- Covers a small circuit board on a robot's forearm; pupils press its teach button.
- Datum: elbow axis for x, the deck's surface for height, the forearm's middle for width.
- Deck: x −7 to 105.5, 17 to each side.
- Board: x 20 to 100, its top 5.1 above the deck. It reaches 9 to the near side, and to the far side 14.3 as far as x 81.5 and 9 beyond.
- Four posts on the deck: Ø4.8, 8.5 high, at x 11.5 and 85.5, 13.4 to each side, with holes for 2.2 × 13 mm tapping screws.
- Button: Ø11, top at 18, at x 91 on the middle.
- Two plugs enter from the far side at x 47 and 64; each needs 12.4 × 7.2, from 4.7 above the deck.
- Cable: Ø6, leaves at the elbow end on the middle. A cradle on the deck, x −6 to 0, 9 wide and 5 high, holds it from below, its Ø6.2 bore centred at height 5. The cable must not pull out.
- 100 a year, indoors.

The lid is a plain box, 111 × 34 × 16.5 mm, so it ends 1.5 mm below the button's top and a finger finds the button easily. The button's hole has 0.3 mm of play all round.

The walls are 2.2 mm and the roof 2 mm. Four bosses under the roof stand on the deck's posts. Hollows in the side walls fit round the posts with 0.2 mm of play and place the lid before any screw goes in. The screw heads sink 2.4 mm, which leaves 7.4 mm of thread in the post.

At the elbow end a notch closes over the cable. Its upper edge sits so that lid and cradle leave 5.5 mm for a 6 mm sheath. The squeeze alone doesn't surely hold the cable: it is only 0.5 mm, under a wall of 2.2 mm, and printing errors of 0.3 mm on lid and cradle can add up to 0.6 mm. So before the lid goes on, a cable tie 2.5 mm wide is drawn tight round the sheath, right behind the cradle's inner end, which then stops it and takes the pull off the board's connections. The tie's head points up, where 6.5 mm is free under the roof; the 2 mm between sheath and deck have room only for its strap. The sheath is stripped only beyond the tie.

Two windows in the far wall match the plugs.

It is printed in PA12, lying on its top. With 100 a year, a mould with a slide for the side windows wouldn't pay. Corners are rounded by 3 mm and the top edge by 2.5 mm, as hands guide the arm here.

CAD program (build123d, mm):

```python
"""Box lid. x and y start at the elbow axis, y points up with the deck's surface at 59.5, and z points to the far side."""

from build123d import *

CLEAR_22 = 2.4
COVER_TOP = 59.5
LID_WALL, LID_EDGE, LID_SCREW_IN, LID_SINK, LID_POST, LID_BOSS = 2.2, 2.5, 3.6, (5.4, 2.4), 4.8, 8
BOX_Y = 17
BOX_X, BOX_TOP, BOX_SCREW_X, BOX_R = (-6, 105), 76, (11.5, 85.5), 3
BUTTON_X = 91
BUTTON_D = 11
CABLE_D = 6
CABLE_GRIP = 5.5  # steadies the sheath; a cable tie behind the cradle takes the pull
BOX_CABLE_Y = 64.5
TOOL_BOARD_Y = 63
TOOL_SOCKETS = [(47, 12.4), (64, 12.4)]  # x and width of the sockets in the far wall


def span(x, y, z):
    """A block between limits in x, y and z."""
    return Solid.make_box(x[1] - x[0], y[1] - y[0], z[1] - z[0], Plane((x[0], y[0], z[0])))


def bore(d, start, way, length):
    """A cylinder from start along way."""
    return Solid.make_cylinder(d / 2, length, Plane(start, z_dir=way))


def on_link(y):
    """A plane along a link at height y over its axis; its own y runs across the link, against z."""
    return Plane((0, y, 0), (1, 0, 0), (0, 1, 0))


def lid_screws(xs, half):
    return [(x, s * (half - LID_SCREW_IN)) for x in xs for s in (-1, 1)]


def lid(xs, half, top, screw_xs):
    """An open box that stands on the deck, with four screw bosses that meet the deck's posts."""
    with BuildPart() as box:
        with BuildSketch(on_link(COVER_TOP)), Locations((sum(xs) / 2, 0)):
            RectangleRounded(xs[1] - xs[0], 2 * half, BOX_R)
        extrude(amount=top - COVER_TOP)
        fillet(box.edges().group_by(Axis.Y)[-1], LID_EDGE)
        with BuildSketch(on_link(COVER_TOP)), Locations((sum(xs) / 2, 0)):
            RectangleRounded(xs[1] - xs[0] - 2 * LID_WALL, 2 * (half - LID_WALL), 1)
        extrude(amount=top - COVER_TOP - 2, mode=Mode.SUBTRACT)
        for x, z in lid_screws(screw_xs, half):  # the heads' wells break through the rounded edge
            add(bore(LID_POST + 1.2, (x, top - LID_BOSS, z), (0, 1, 0), LID_BOSS - 2))
            add(bore(LID_POST + 0.4, (x, top - LID_BOSS, z), (0, -1, 0), top - COVER_TOP), mode=Mode.SUBTRACT)
            add(bore(CLEAR_22, (x, top, z), (0, -1, 0), LID_BOSS), mode=Mode.SUBTRACT)
            add(bore(LID_SINK[0], (x, top, z), (0, -1, 0), LID_SINK[1]), mode=Mode.SUBTRACT)
    return box.part


with BuildPart() as box:
    add(lid(BOX_X, BOX_Y, BOX_TOP, BOX_SCREW_X))
    add(bore(BUTTON_D + 0.6, (BUTTON_X, BOX_TOP, 0), (0, -1, 0), 2), mode=Mode.SUBTRACT)
    add(span((BOX_X[0], BOX_X[0] + LID_WALL), (COVER_TOP, BOX_CABLE_Y), (-CABLE_D / 2 - 1.7, CABLE_D / 2 + 1.7)), mode=Mode.SUBTRACT)
    add(bore(CABLE_D + 0.2, (BOX_X[0], BOX_CABLE_Y + CABLE_GRIP - CABLE_D - 0.2, 0), (1, 0, 0), LID_WALL), mode=Mode.SUBTRACT)
    for x, wide in TOOL_SOCKETS:
        add(span((x - wide / 2, x + wide / 2), (TOOL_BOARD_Y + 1.2, TOOL_BOARD_Y + 8.4), (BOX_Y - LID_WALL, BOX_Y)), mode=Mode.SUBTRACT)

result = box.part
```
